Under the hot, bare bottom of an upright exhaust silencer, 220 across, lies a sheet-steel pan, and 13 below that pan a plastic fuel tank, which must be screened from the silencer's radiant heat. The pan's top is 130 below the silencer's bottom, and between them stand the two upright legs of the silencer's foot, each 3 thick and 80 wide, with their middles 73.5 to either side of the axis; the foot's 3 thick seat is already welded to the silencer when the screen is fitted. Rain and warm cooling air pass through the chamber, whose nearest wall is 158 from the axis, and 1,200 sets are built a year.

Radiant heat is stopped by any opaque sheet with air on both sides, so this is a flat plate of 1.5 S235, laser-cut and given heat-resistant paint. It weighs about 0.6 kg, which the foot's legs carry easily.

It is 230 square, 5 more than the silencer's radius on every side, so the pan straight below is screened from the hot bottom, but for two narrow slits. The corners are rounded by 30.

The plate hangs 30 below the silencer. That leaves 27 of air under the foot's seat and 98.5 above the pan, so air can carry heat off both faces.

The legs are in the way and already welded on, so two slits, 4.5 wide and open at one edge, let the plate slide on from the side with 0.75 clearance at each face of a leg. Slits 3.2 wide would leave only 0.1, which is too little: 3 thick sheet may itself be 0.2 over, and the legs of a folded foot may stand 0.5 off their spacing, so some plates would jam. Shared between two faces and two legs, that takes 0.1 + 0.25 = 0.35 of the 0.75. The slits' closed ends meet the legs' edges when the plate is centred, which sets its place in plan; the 0.75 of play to either side is well within the 5 by which the plate overlaps the silencer. Nothing sets its height, as the slits also slide up and down the legs, so 27 high spacers between seat and plate must hold it level while it is welded.

The model, in CadQuery:

```python
"""Tank shield. Stands in the chamber's cooling air and keeps the silencer's glow from the pan over the tank. Its slits slide on to the foot's legs."""

import cadquery as cq

SKIN = 1.5
BRACKET = 3
SILENCER_SEAT = (80, 144)
TANK_SHIELD_W, TANK_SHIELD_DROP = 230, 30  # under the silencer's bottom

half, slit = SILENCER_SEAT[0] / 2, (SILENCER_SEAT[1] + BRACKET) / 2
shield = (
    cq.Workplane("XY", origin=(0, 0, -TANK_SHIELD_DROP))
    .rect(TANK_SHIELD_W, TANK_SHIELD_W)
    .extrude(-SKIN)
    .edges("|Z")
    .fillet(30)
    .pushPoints([(TANK_SHIELD_W / 2 - half, s * slit) for s in (-1, 1)])
    .rect(TANK_SHIELD_W, BRACKET + 1.5)  # room for the tolerances of the foot's sheet and folds
    .cutThruAll()
)

result = shield
```
